With the power off, a technician must be able to wind a linear stage along by hand from the rear end of its motor. Design what the fingers turn.

The motor's rear shaft is 5 mm in diameter and stands 12 mm out of the motor's back. From 2 mm out it has a flat, 2 mm from the axis. The axis is 15 mm above the machine bed, and work may pass 30 mm above the bed. Winding the table against 100 N takes about 0.05 N m.

Under power the piece spins at up to 600 rpm, so it must run true and have nothing that catches a sleeve or finger. It comes off when the motor is changed. 500 a year, indoors.

Size follows from grip and room. At 20 mm diameter, 0.05 N m takes 0.05 / 0.010 = 5 N at the rim, light work for two fingers. The knob stays 5 mm above the bed and 5 mm below passing work.

It is turned from aluminium 6061, which keeps the spinning mass low, and anodised black. The 5.03 mm bore is reamed so that it runs true on the shaft. At 10 mm long it can sit 3 mm off the motor and still cover all of the remaining shaft.

An M3 cross hole at half length takes a set screw onto the shaft's flat, so the knob can't slip and comes off with one key. A 6 mm screw ends 2 mm below the rim.

The grip is 48 fine grooves, 0.25 mm deep, with 0.5 mm chamfers at both ends: enough for fingers, with nothing to catch a sleeve.

CAD program (CadQuery, mm):

```python
"""Knob."""

import cadquery as cq

EDGE = 0.5
KNOB_D = 20
KNOB_BORE = 5.03
KNOB_L = 10
KNURLS, KNURL_DEPTH = 48, 0.25

r = KNOB_D / 2
knob = (
    cq.Workplane("XY")
    .circle(r)
    .circle(KNOB_BORE / 2)
    .extrude(KNOB_L)
    .faces("|Z")
    .edges()
    .chamfer(EDGE)
)
knurls = (
    cq.Workplane("XY")
    .polarArray(r + KNURL_DEPTH, 0, 360, KNURLS)
    .polygon(4, 4 * KNURL_DEPTH)
    .extrude(KNOB_L)
)
screw_hole = cq.Workplane("YZ", origin=(0, 0, KNOB_L / 2)).circle(3 / 2).extrude(r + 1)

result = knob.cut(knurls).cut(screw_hole)
```
